Design the insulating body that holds the contacts of a 400 V industrial plug. Depths run back from the shroud's floor, angles from the earth contact.

- Contacts: 36.5 mm circle, 72° apart, earth 10 mm, four of 8 mm; 6 mm pilot in the centre. Collars of 12, 10 and 9 mm start 3 mm deep.
- Terminal frames: 11.2 wide, corner radius 4, 31 to 45 deep, sliding between radii 7 and 30.5. Their outward M6 screws take a 3 mm key and 2.5 Nm, and must stay captive.
- Housing bore: 57 mm to 2.5 deep, then 61 mm, widening evenly to 61.6 at 32.5, then 64.4 mm, from 45 only 62.6. A 2.4 mm rib at 0° reaches in to radius 28.8.
- Cover: at 49 mm, with two legs, 8.4 wide, forward at ±108°, outside radius 27.

Unplugging pulls all contacts forward with 275 N. Terminals reach 90 °C; flame class V-0. 40,000 a year.

Live parts must stay apart, so each of the five main contacts gets its own walled chamber behind a 3 mm floor. Injection-moulded PBT with 30% glass, in a V-0 grade, suits the 90 °C and forms it all in one piece.

Only 0.5 mm of the floor's thickness would lie behind the housing's ledge. A rim 2.5 mm deep backs it and passes on the 275 N over 300 mm²: 0.9 MPa.

The chambers, 12.2 mm wide at the mouth, let the frames slide but not turn with their screws. Their inner corners have a 4.4 mm radius, since square ones would break into the next chamber. The earth's bulges, because draft narrows it to 11.2 mm, less than its 12 mm collar.

The gaps between chambers are hollow and admit the cover's legs. Behind the 61 mm bore, a strip with a 4.8 mm slot crosses each chamber: the key passes, the M6 screw does not.

CAD program (CadQuery, mm):

```python
"""Contact carrier. A floor with five walled chambers and a centre well. A slotted keeper over each chamber holds its screw captive"""

from math import cos, radians, sin
import cadquery as cq

DRAFT = 0.6
POLES, PIN_CIRCLE_R = 5, 18.25
PHASE_D, EARTH_D, PILOT_D = 8, 10, 6
NECK_R = 34
NECK_BORE_R = 30.5
LEDGE_R = 28.5
LEDGE_T = 2.5
INDEX_W = 2.4
CARRIER_L, PLATE_T, CHAMBER_R, CHAMBER_W, CHAMBER_CORNER, CHAMBER_WALL = 49, 3, 6.6, 12.2, 4.4, 1.5
CARRIER_FLANK = [(NECK_BORE_R - 0.25, -LEDGE_T), (NECK_BORE_R + 0.05, -33)]
KEEPER_R, KEEPER_BORE_R, KEEPER_END, DRIVER_SLOT = 32, 30.85, -42, 4.8
EARTH_BAR = 12
FRAME_Z = -38
COVER_R = 29.9


def turned(*section):
    """A solid of revolution about z."""
    return cq.Workplane("XZ").polyline(section).close().revolve(360, (0, 0, 0), (0, 1, 0))


def around(tool, start=0):
    """One copy of the tool per pole, spaced evenly about z."""
    body = tool.rotate((0, 0, 0), (0, 0, 1), start)
    for i in range(1, POLES):
        body = body.union(tool.rotate((0, 0, 0), (0, 0, 1), start + i * 360 / POLES))
    return body


(rim, _), (_, keeper_z) = CARRIER_FLANK
half = 180 / POLES
depth = CARRIER_L - PLATE_T

carrier = turned((0, 0), (LEDGE_R - 0.25, 0), (LEDGE_R - 0.2, -LEDGE_T), *CARRIER_FLANK, (KEEPER_R, keeper_z), (KEEPER_R - 0.1, KEEPER_END),
                 (COVER_R, KEEPER_END), (COVER_R - 0.2, -CARRIER_L), (0, -CARRIER_L))

wedge = (
    cq.Sketch()
    .polygon([(0, 0), *[(28 * cos(radians(a)), 28 * sin(radians(a))) for a in (-half, half)], (0, 0)])
    .vertices()
    .fillet(1.2)
)
room = (
    cq.Workplane("XY", origin=((CHAMBER_W / 2 + CHAMBER_WALL) / sin(radians(half)), 0, -CARRIER_L))
    .placeSketch(wedge)
    .extrude(depth, taper=DRAFT)
)
well = (
    cq.Workplane("XY", origin=(0, 0, -CARRIER_L))
    .circle(CHAMBER_R - CHAMBER_WALL + 0.1)
    .extrude(depth, taper=DRAFT)
)
carrier = carrier.cut(around(room, half)).cut(well)

# the earth's chamber bulges round its thicker collar
r = EARTH_BAR / 2 + 0.15
earth = cq.Vector(PIN_CIRCLE_R, 0, -CARRIER_L)
carrier = carrier.union(cq.Workplane(obj=cq.Solid.makeCone(r + 0.5 + CHAMBER_WALL, r + 1 + CHAMBER_WALL, depth, earth)))
carrier = carrier.cut(cq.Workplane(obj=cq.Solid.makeCone(r + 0.5, r, depth, earth)))

chamber = (
    cq.Workplane("XY", origin=(CHAMBER_R + rim / 2, 0, -CARRIER_L))
    .placeSketch(cq.Sketch().rect(rim, CHAMBER_W).vertices().fillet(CHAMBER_CORNER))
    .extrude(depth, taper=DRAFT)
)
keeper_bore = turned((0, 0), (KEEPER_BORE_R - 0.5, 0), (KEEPER_BORE_R, -CARRIER_L), (0, -CARRIER_L))
carrier = carrier.cut(around(chamber).intersect(keeper_bore))

driver_slot = (
    cq.Workplane("XY", origin=((LEDGE_R + NECK_R) / 2, 0, KEEPER_END))
    .rect(NECK_R - LEDGE_R, DRIVER_SLOT)
    .extrude(FRAME_Z + DRIVER_SLOT / 2 - KEEPER_END, taper=DRAFT)
)
carrier = carrier.cut(around(driver_slot))
carrier = carrier.union(turned((LEDGE_R - 2, -LEDGE_T), (rim - 0.1, -LEDGE_T), (rim - 0.2, -5), (LEDGE_R - 1.8, -5)))

# key way, and the holes in which the pins float
carrier = carrier.cut(cq.Workplane("XY", origin=(rim, 0, 0)).box(2 * (rim - LEDGE_R), INDEX_W + 0.3, 12))
result = (
    carrier.copyWorkplane(cq.Workplane("XY"))
    .pushPoints([(PIN_CIRCLE_R, 0)])
    .hole(EARTH_D + 0.2, 2 * PLATE_T)
    .pushPoints([(PIN_CIRCLE_R * cos(radians(2 * half * i)), PIN_CIRCLE_R * sin(radians(2 * half * i))) for i in range(1, POLES)])
    .hole(PHASE_D + 0.2, 2 * PLATE_T)
    .pushPoints([(0, 0)])
    .hole(PILOT_D + 0.2, 2 * PLATE_T)
)
```
